On the front of a mobile robot, a depth camera has to look 25° downward through a round body shell. This black trim holds the camera's two eyes and leads the eye down to a light bar. The shell is 188.8 mm in radius at 482 mm above the floor and 190.7 mm at 404 mm; its upper edge is at about 493 mm in front. The eyes are barrels of 9 mm, 22 mm apart, and their axes leave the trim's front at 479 mm, 193 mm ahead of the shell's middle axis. The shell has 12 mm holes for them, drilled level at 482 mm. The light bar's top end, 15 mm wide, is at 404 mm. A laser scanner looks out at 507.5 mm, so stay below 500 mm. The 40 g camera hangs on this part alone. Build rate: 300 a year.

The back is curved, the front is flat and the camera's bores dip by 25°. A mould would need slanted cores, so I print the trim in PA12, then fill and paint it.

An oval boss, 70 × 26 mm, carries the camera. Its flat front stands 4 mm off the shell in the middle and about 7.5 mm at the ends, where the shell curves away. Its top is at 495 mm, 12 mm under the scanner's view. The edge of the front is rounded by 1 mm.

The bores are 9.4 mm, so the eyes slide in with 0.2 mm all round; adhesive fills that and holds the camera. In the shell's holes they have less room: the dipping eye's underside passes the shell's outer face at 476.1 mm, and the hole's lower edge is at 476.0 mm. A trim bonded by hand can't be placed to 0.1 mm, so I ask the shell's designer to open the holes to 13 mm on the same centres, which leaves 0.6 mm. Their tops are then at 488.5 mm, about 4.5 mm under the shell's edge, and the boss still covers them, so the trim needs no change for it. The holes must be opened before the trim goes on, as a drill would then cut into the boss. Below the boss a stem 2.4 mm thick narrows from 22 mm to 15 mm and meets the light bar at its own width. The back follows the shell with 0.1 mm for the bond; only the top 2 mm of the boss stands free above the shell's edge.

The part in build123d (millimetres):

```python
"""Upper trim: the boss of the depth camera, and the stem down to the light bar."""

import functools
from math import cos, exp, hypot, radians, sin, sqrt, tan
from build123d import *

CORNER_CENTRE = 60
RING_TOP = 216
BOND = 0.1
WAIST_Z, WAIST_R, WAIST_DRAFT = 400, 190.5, 1.2
CROWN_Z, CROWN_R = 690, 2000  # above this height the barrel curves in
FLARE_HALF, FLARE_RUN, SQUARE_RUN = 229, 48, 72  # the flare and its squareness fade out over these heights
TRIM_T = 2.4
BOSS_Z, BOSS_W, BOSS_H, BOSS_FACE = 482, 70, 26, -193
DEPTH_EYES, DEPTH_EYE_D = (-11, 11), 9
DEPTH_PLAY = 0.4  # round the eyes, in the printed boss; the adhesive fills it
DEPTH_DIP, DEPTH_DROP = 25, 3  # the depth camera looks down, and has the floor in view from 350 ahead
LIGHT_TOP = 404
LIGHT_W = 15
CUT, KEEP = Mode.SUBTRACT, Mode.INTERSECT
STANDING = (Align.CENTER, Align.CENTER, Align.MIN)


def polar(r, angle):
    return r * cos(radians(angle)), r * sin(radians(angle))


def rod(d, z0, z1, places=((0, 0),), mode=Mode.ADD):
    with Locations(*places), Locations((0, 0, z0)):
        Cylinder(d / 2, z1 - z0, align=STANDING, mode=mode)


def bore(d, z0, z1, places=((0, 0),)):
    rod(d, z0, z1, places, CUT)


def rounded(points):
    """A polygon; a third number is the radius of that corner."""
    with BuildSketch() as outline:
        Polygon(*[p[:2] for p in points], align=None)
        for x, y, r in (p for p in points if len(p) == 3):
            fillet(outline.vertices().sort_by_distance((x, y, 0))[0], r)
    return outline.sketch


def hoop(points):
    return Face(Wire([Edge.make_spline([Vector(p) for p in points], periodic=True, parameters=list(range(len(points) + 1)))]))


def barrel_r(z):
    return WAIST_R - (z - WAIST_Z) * tan(radians(WAIST_DRAFT)) - max(z - CROWN_Z, 0) ** 2 / (2 * CROWN_R)


def flare_r(angle, z):
    """The lower shell's radius: the base's rounded square fades into the round waist."""
    a, rise = radians(abs((angle + 45) % 90 - 45)), z - RING_TOP
    along, across = CORNER_CENTRE * (cos(a) + sin(a)), CORNER_CENTRE * (cos(a) - sin(a))
    foot = FLARE_HALF / cos(a) if FLARE_HALF * tan(a) < CORNER_CENTRE else along + sqrt((FLARE_HALF - CORNER_CENTRE) ** 2 - across ** 2)
    flare = (FLARE_HALF - barrel_r(RING_TOP)) * exp(-rise / FLARE_RUN) + (foot - FLARE_HALF) * exp(-rise / SQUARE_RUN)
    return barrel_r(z) + flare * exp(-(rise / (WAIST_Z - RING_TOP)) ** 4)


@functools.cache
def flare_body(out=0, z0=RING_TOP - 4, z1=644):
    def point(angle, z):
        return (*polar(flare_r(angle, z) + out * hypot(1, flare_r(angle, z + 0.5) - flare_r(angle, z - 0.5)), angle), z)

    with BuildPart() as body:
        loft([hoop([point(angle, z0 + (z1 - z0) * (k / 13) ** 1.5) for angle in range(90, 450, 9)]) for k in range(14)])
    return body.part


DEPTH_AT = Pos(0, BOSS_FACE, BOSS_Z - DEPTH_DROP) * Rot(90 + DEPTH_DIP, 0, 0)

with BuildPart() as trim:
    extrude(Plane.XZ.offset(100) * rounded([(-LIGHT_W / 2, LIGHT_TOP), (LIGHT_W / 2, LIGHT_TOP), (11.5, BOSS_Z), (-11.5, BOSS_Z)]), 160)
    add(flare_body(BOND + TRIM_T), mode=KEEP)
    with BuildSketch(Plane.XZ.offset(100)):
        with Locations((0, BOSS_Z)):
            SlotOverall(BOSS_W, BOSS_H)
    extrude(amount=-BOSS_FACE - 100)
    fillet(trim.faces().filter_by(Plane.XZ).sort_by(Axis.Y)[0].edges(), 1)
    add(flare_body(BOND), mode=CUT)
    bore(DEPTH_EYE_D + DEPTH_PLAY, -12, 4, [DEPTH_AT * Pos(x, 0) for x in DEPTH_EYES])

result = trim.part
```
